Water must not pass between a plug's central nose and the shroud that slides over it. Heights are from the face where the shroud stops, negative toward the incoming shroud.

- The nose is 23.2 to 23.35 mm in diameter at its root.
- The shroud's mouth has a 26 mm bore from −0.7 to −2.8, flaring to 27 mm at 0. Beyond −2.8 the bore is 23.5 mm.
- A plastic ring round the nose has a 25.4 mm bore. Behind it is a 29.4 mm recess from 1.4 to a closed floor at 2.8.
- The shroud slides on and off, and turns through 360° when mated. The seal must not be dragged out.
- IP67 when mated.
- 50,000 a year.

Sliding tends to pull a plain O-ring along, so this seal has a foot as well as a sealing bead.

The foot is 28.6 mm across and 1.6 mm thick. The recess is only 1.4 mm deep, so the ring clamps the foot by 0.2 mm against the floor. From there a 25 mm sleeve passes through the ring's 25.4 mm bore and lies on the nose.

The bead sits at −1.5, inside the straight part of the shroud's mouth. It is 26.8 mm across, and the 26 mm bore presses it 0.4 mm a side, about 22% of its 1.8 mm section. Only this narrow crest rubs, which limits drag when mating and turning. The seal ends at −2.6, just short of the step in the shroud.

It is compression moulded in silicone on a mandrel. The parting line runs at the foot's end face, off the bead.

CAD program (FreeCAD, mm):

```python
"""Nose seal."""

import FreeCAD as App
import Part
from FreeCAD import Vector

NOSE_SEAT_D = 23.2
NOSE_SEAL_L = 2.6
LIP_D = 26.8
LIP_ROOT_D = 25
FOOT_D = 28.6
FOOT_T = 1.6
RETAINER_L = 2.8


def turned(*corners):
    """A solid of revolution about z, from (diameter, z) corners."""
    points = [Vector(d / 2, 0, z) for d, z in corners]
    profile = Part.Face(Part.makePolygon(points + points[:1]))
    return profile.revolve(Vector(0, 0, 0), Vector(0, 0, 1), 360)


# Its bead seals in the shroud's mouth; its foot lies behind the retainer
foot, crest = RETAINER_L - FOOT_T, 1.1 - NOSE_SEAL_L
seal = turned((NOSE_SEAT_D, RETAINER_L), (FOOT_D, RETAINER_L), (FOOT_D, foot), (LIP_ROOT_D, foot), (LIP_ROOT_D, crest + 1.1),
              (LIP_D, crest + 0.2), (LIP_D, crest - 0.2), (LIP_ROOT_D, -NOSE_SEAL_L), (NOSE_SEAT_D, -NOSE_SEAL_L))

result = seal
Part.show(result)
```
